A load cart's front casters swivel in two upright housings, one at each end of a cross beam. Design that housing.
- The beam is 20 mm wide and 40 high, of steel tube, and its end is coped to fit. It is joined permanently.
- The caster's stem turns in two 6002 bearings (15 x 32 x 9, inner ring 20.4 across, outer ring 26.6 inside).
- Measured from the beam's underside, the fork's crown lies 11.5 mm below and the wheel's axle 121.5 below. The fork must swing freely through 360 degrees.
- Worst load: 440 N rearward at the axle, together with 230 N upward, 44 mm behind the swivel's axis.
- The bearings must line up after the joint to the beam is made.
- Used indoors and in wet yards. 600 a year.

The housing is joined to a steel beam for good, so I turn it from thick S235 tube and weld it. Welding pulls it out of round, and the two seats are therefore bored to size afterwards. They are 31.98 mm, so the outer rings press in by 0.02.

The tube is 52 long. It stands 5.5 below the beam and 6.5 above it, which leaves room for the weld and 6 mm between tube and crown. The bearings' centres are then 43 apart. The 440 N acts 120.5 below the lower one and the 230 N 44 off the axis, so the upper bearing sees (440 x 120.5 + 230 x 44) / 43 = 1.5 kN and the lower 1.9 kN.

Between the seats the bore is 28. That gives each outer ring a 2 mm shoulder and stays well clear of the inner ring. An outside of 36 leaves 2 mm of wall round the seats. The ends have 0.5 chamfers to lead the bearings in.

The part in OpenSCAD (millimetres):

```openscad
// Head tube. Seats for two 6002 bearings. Its lower end is z = 0; the beam's underside is at z = 5.5.

$fn = 96;

GRIP = 0.02;
HEAD_D = 36;
HEAD_L = 52;
HEAD_BORE = 28;
BEARING_6002 = [15, 32, 9];  // bore, outer diameter, width

seat = BEARING_6002[1] - GRIP;
width = BEARING_6002[2];

// Corners (radius, z) of the lower end, from the bore to the outside.
end = [
    [HEAD_BORE / 2, width],
    [seat / 2, width],
    [seat / 2, 0.5],
    [seat / 2 + 0.5, 0],
    [HEAD_D / 2 - 0.5, 0],
    [HEAD_D / 2, 0.5]
];

rotate_extrude()
    polygon(concat(
        end,
        [for (i = [len(end) - 1 : -1 : 0]) [end[i][0], HEAD_L - end[i][1]]]
    ));
```
